Where a 120 mm stainless mast passes through the top flange of a wafer robot, the annular gap must be nearly closed without shedding particles, while a fan below draws clean air down through what is left. The mast slides 500 mm at 250 mm/s and turns at 270 degrees/s, and it may stand up to 0.7 mm off the flange's centre. The ring lives in a recess of 132 mm diameter and 6 mm depth under the flange, shut from below by a sheet plate; flange and plate both have 123 mm openings, the flange is lowered over the mast with the ring in place, and 300 rings a year are wanted.

A fixed ring with a 0.3 mm gap would rub with the mast 0.7 mm off centre, so this one floats. Its bore is 120.6 mm, which leaves 0.3 mm round the mast for the inward air. Its outside is 131 mm, so it can shift 0.5 mm each way in the recess. Together that allows 0.8 mm of offset against the 0.7 mm asked.

At 5.8 mm high it has 0.2 mm of play and isn't clamped. Even when fully shifted it overlaps the 123 mm openings by 3.5 mm.

Acetal, turned from tube, runs dry and doesn't score the steel if the two touch. Chamfers of 0.8 mm at both ends of the bore guide the ring over the mast's end.

The model, in FreeCAD:

```python
"""Mast seal ring."""

import FreeCAD as App
import Part
from FreeCAD import Vector

SEAL_D = 132
SEAL_DEEP = 6
MAST_D = 120


def half_section(corners):
    """The half section of a round piece in the XZ plane, from corners (diameter, z) or (diameter, z, chamfer)."""
    points = turned_points(corners)
    return Part.Face(Part.makePolygon(points + points[:1]))


def turned_points(corners):
    spots, points = [Vector(c[0] / 2, 0, c[1]) for c in corners], []
    for k, (corner, here) in enumerate(zip(corners, spots)):
        if len(corner) == 2:
            points.append(here)
        else:
            for n in (k - 1, k + 1):
                along = spots[n % len(spots)] - here
                points.append(here + along * (corner[2] / along.Length))
    return points


SEAL_SECTION = [(MAST_D + 0.6, 0, 0.8), (SEAL_D - 1, 0, 0.3), (SEAL_D - 1, SEAL_DEEP - 0.2, 0.3), (MAST_D + 0.6, SEAL_DEEP - 0.2, 0.8)]

result = half_section(SEAL_SECTION).revolve(Vector(0, 0, 0), Vector(0, 0, 1), 360)
Part.show(result)
```
